Background: a plier stapler carries its staples in a long track that swings on the main pivot. This part is the track's body. Positions are from the pivot, forward and up.
- Staples: 9.30 wide, 6.78 high, wire 0.48. They hang on a rail 8.1 wide whose top is 3.9 up.
- The rail stands on this part's floor. It has a 2.05 mm hole 133 forward and a short slot of that width 12 forward.
- A front plate closes the track at 147 forward; one staple at a time leaves downward behind it.
- A cover 9.4 wide and 1.5 thick slides in from the rear, its underside 4.6 up. It must not lift, least of all at its 7.4 mm wide nose. Its ears, 11.3 wide, must stop 1.5 behind the pivot.
- The pivot pin is 4 mm.
- The lower arm's walls, 11.7 apart, straddle this part.
- 200,000 a year.

One long channel can do all the guiding, so I fold it from 0.8 mm DC01 strip in a progressive die.

Inside it is 9.7 mm wide: 0.2 mm per side for the staples and 0.15 for the cover. Outside that makes 11.3, which clears the lower arm by 0.2 per side. The staples' points hang 2.4 mm below the pivot, so the floor lies at 2.7. It stops 0.6 mm short of the front plate: one wire drops through, two don't.

The walls' upper edges fold inward in two places. At the front, short lips slope at 15 degrees, so the cover's nose runs in under them and is trapped; they are 5.2 mm apart, against its 7.4. At the rear, long lips hold the cover down with 0.25 mm of play, and their ends stop its ears.

Two 2 mm pegs, half-sheared 0.4 mm up from the floor, locate the rail without extra pieces. The pivot hole is 4.1 mm.

CAD program (OpenSCAD, mm):

```openscad
// Magazine.

$fn = 96;
eps = 0.01;

MAG_T = 0.8;
MAG_R = 0.4;
TRACK = 9.7;
EXIT = 0.6;
COVER_Z = 4.6;

// the walls guide the cover from end to end
NOSE = -147;
MAG_BOTTOM = -3.5;
MAG_TOP = 5.4;
MAG_REAR = 9;
MAG_HOLE = 4.1;
MAG_W = TRACK + 2 * MAG_T;
FLOOR = MAG_BOTTOM + MAG_T;

// rear lips hold the cover down, and their ends stop its ears
LIP_X = -33;
STOP_X = 1.5;
LIP_Y = 3.6;
LIP_PLAY = 0.25;

// sloping front lips trap its nose over the staples
RAMP_X = NOSE + 2.4;
RAMP_L = 4.5;
RAMP_ANGLE = 15;
RAMP_Y = 2.6;
RAMP_PLAY = 0.1;

MAG_WALL = [
    [NOSE + 0.35, MAG_TOP],
    [STOP_X, MAG_TOP],
    [STOP_X, COVER_Z - 0.6],
    [MAG_REAR, COVER_Z - 0.6]
];
PEGS = [-133, -12];
PEG_D = 2;
PEG_H = 0.4;
COVER_T = 1.5;
COVER_TOP = COVER_Z + COVER_T;

function arc(center, r, from, to, steps = 24) = [
    for (i = [0 : steps])
        let (a = from + (to - from) * i / steps)
            center + r * [cos(a), sin(a)]
];

// A lip folded in from the top of the +Y wall, as far as edge.
module lip(length, edge) {
    outside = MAG_W / 2;
    inside = TRACK / 2;
    bend = inside - MAG_R;
    rotate([90, 0, 90])
        linear_extrude(length)
            polygon(concat(
                [[outside, -3]],
                arc([bend, -MAG_R], MAG_R + MAG_T, 0, 90),
                [[edge, MAG_T], [edge, 0]],
                arc([bend, -MAG_R], MAG_R, 90, 0),
                [[inside, -3]]
            ));
}

module lips(length, edge) {
    lip(length, edge);
    mirror([0, 1, 0]) lip(length, edge);
}

// Cross-section with rounded bottom corners.
module trough(width, bottom, top, r) {
    hull() {
        for (side = [-1, 1])
            translate([side * (width / 2 - r), bottom + r]) circle(r);
        translate([-width / 2, top - 1]) square([width, 1]);
    }
}

module channel() {
    intersection() {
        rotate([90, 0, 0])
            linear_extrude(MAG_W + 2, center = true)
                polygon(concat(
                    [[MAG_WALL[0][0], MAG_BOTTOM - 1]],
                    MAG_WALL,
                    [[MAG_REAR, MAG_BOTTOM - 1]]
                ));
        translate([NOSE, 0, 0])
            rotate([90, 0, 90])
                linear_extrude(MAG_REAR - NOSE + 1)
                    difference() {
                        trough(MAG_W, MAG_BOTTOM, MAG_TOP + 1, MAG_R + MAG_T);
                        trough(TRACK, FLOOR, MAG_TOP + 2, MAG_R);
                    }
    }
}

module pegs(height) {
    for (x = PEGS)
        translate([x, 0, 0]) cylinder(d = PEG_D, h = height);
}

module magazine() {
    difference() {
        union() {
            // channel
            channel();

            // lips
            translate([RAMP_X, 0, COVER_TOP + RAMP_PLAY])
                rotate([0, -RAMP_ANGLE, 0])
                    lips(RAMP_L, RAMP_Y);
            translate([LIP_X, 0, COVER_TOP + LIP_PLAY])
                lips(STOP_X - LIP_X, LIP_Y);

            // pegs, pressed up from below
            translate([0, 0, FLOOR - eps]) pegs(PEG_H + eps);
        }
        translate([0, 0, MAG_BOTTOM - eps]) pegs(PEG_H + eps);

        rotate([90, 0, 0])
            cylinder(d = MAG_HOLE, h = 2 * MAG_W, center = true);

        // exit slot
        translate([NOSE, 0, MAG_BOTTOM])
            cube([2 * EXIT, 2 * MAG_W, 2 * (MAG_T + MAG_R)], center = true);
    }
}

magazine();
```
